- First and fastest wheel of a servo's gear train: 2,890 rpm, 0.05 N m at stall.
- Heights from the gearbox deck, in mm.
- Motor pinion at 8.8 centres: 10 teeth, module 0.25, 20 degrees, shift +0.45, tip 3.2. Its full teeth end at 1.5. Reduction 60:10.
- The wheel is fixed to a pinion on its own axis, whose toothed end runs from 0.4 to 1.5 under a shoulder: 10 teeth, 3.3 across the tips, up to 0.55 wide.
- A boss 5.6 across lies beneath, with its top at 0.25. The pinion's seat is a bush in it, 3.2 across, with its top at 0.35. Another gear turns above, from 1.9.
- For assembly it slides sideways between two bosses 15.9 apart.
- Grease, -10 to 55 °C; 200,000 a year.

Only 0.05 / 0.0075 = 7 N reaches these teeth. On a face of 1.0 that is 7 / (1.0 x 0.25 x 0.3) = 93 MPa, with 0.3 as form factor. 42CrMo4 carries this without hardening, and a thin wheel that skips the quench stays flat.

Sixty teeth at module 0.25 and ten notches in the bore are fine detail for cutting tools. Metal injection moulding forms them together, fed evenly round the bore so that the wheel shrinks round.

The teeth are shifted in by 0.4 of the module, which gives this fast mesh some extra room. The tip is 15.3 and passes between the bosses with 0.3 a side. The notches take the pinion's teeth and press on their tips by 0.03. At 1.0 thick, the wheel leaves the pinion's end 0.1 proud below, so only the pinion touches its seat.

The part in FreeCAD (millimetres):

```python
"""First wheel. z = 0 is its underside, 0.5 above the gearbox deck."""

import math
import FreeCAD as App
import Part
from FreeCAD import Vector

pressure_angle, backlash = 20, 0.02
module, count, shift, tip_d = 0.25, 60, -0.4, 15.3  # the two fast wheels are shifted in for room; their backlash hardly reaches the output
root_d = module * (count - 2.5 + 2 * shift)
thickness = 1.0

pinion_count = 10
spigot_d = 3.3  # the end that is turned down and pressed, teeth and all, into the wheel
notch_w = 0.57  # of the wheel's notches, just wider than the teeth
notch_depth, notch_r, spigot_press = 0.3, 0.1, 0.03  # the notches in the wheels' bores key the pinions, and grip them by their floors


def polar(r, angle):
    return Vector(r * math.cos(angle), r * math.sin(angle), 0)


def line(a, b):
    return Part.LineSegment(a, b).toShape()


def arc(a, b, c):
    return Part.Arc(a, b, c).toShape()


def spline(points):
    curve = Part.BSplineCurve()
    curve.interpolate(points)
    return curve.toShape()


def half_tooth(r):
    """Half the angle that an involute tooth takes up at radius r."""
    alpha = math.radians(pressure_angle)
    pitch_r = module * count / 2
    tooth_t = module * (math.pi / 2 + 2 * shift * math.tan(alpha)) - backlash
    beta = math.acos(min(1, pitch_r * math.cos(alpha) / r))
    return tooth_t / (2 * pitch_r) + math.tan(alpha) - alpha - math.tan(beta) + beta


def gear_outline():
    """Involute teeth with rounded roots, one tooth on +x."""
    foot, tip, pitch = root_d / 2 + module / 4, tip_d / 2, 2 * math.pi / count
    radii = [foot + (tip - foot) * k / 5 for k in range(6)]
    edges = []
    for k in range(count):
        rise, fall = ([polar(r, k * pitch + side * half_tooth(r)) for r in radii] for side in (-1, 1))
        edges += [
            spline(rise),
            arc(rise[-1], polar(tip, k * pitch), fall[-1]),
            spline(fall[::-1]),
            arc(fall[0], polar(root_d / 2, (k + 0.5) * pitch), polar(foot, (k + 1) * pitch - half_tooth(foot))),
        ]
    return Part.Face(Part.Wire(edges))


def notched_bore():
    """A wheel's bore: one notch for each tooth of the pinion's spigot. The round tip bears on the middle of the floor, away from its corners."""
    bore_r = spigot_d / 2 - notch_depth
    notch_floor = (spigot_d - spigot_press) / 2
    half_w = notch_w / 2
    pitch = 2 * math.pi / pinion_count
    mouth = math.asin(half_w / bore_r)  # half the angle of a notch's opening
    inset = notch_r * (1 - math.sqrt(0.5))  # from a sharp corner to the middle of its round, along x and y
    points = [
        polar(bore_r, -mouth),
        Vector(notch_floor - notch_r, -half_w, 0),
        Vector(notch_floor - inset, -half_w + inset, 0),
        Vector(notch_floor, -half_w + notch_r, 0),
        Vector(notch_floor, half_w - notch_r, 0),
        Vector(notch_floor - inset, half_w - inset, 0),
        Vector(notch_floor - notch_r, half_w, 0),
        polar(bore_r, mouth),
        polar(bore_r, pitch / 2),
        polar(bore_r, pitch - mouth),
    ]
    edges = []
    for k in range(pinion_count):
        turn = App.Rotation(Vector(0, 0, 1), k * 360 / pinion_count)
        p = [turn.multVec(point) for point in points]
        edges += [
            line(p[0], p[1]),
            arc(p[1], p[2], p[3]),
            line(p[3], p[4]),
            arc(p[4], p[5], p[6]),
            line(p[6], p[7]),
            arc(p[7], p[8], p[9]),
        ]
    return Part.Face(Part.Wire(edges))


wheel = gear_outline().extrude(Vector(0, 0, thickness))
wheel = wheel.cut(notched_bore().extrude(Vector(0, 0, thickness)))

result = wheel
Part.show(result)
```
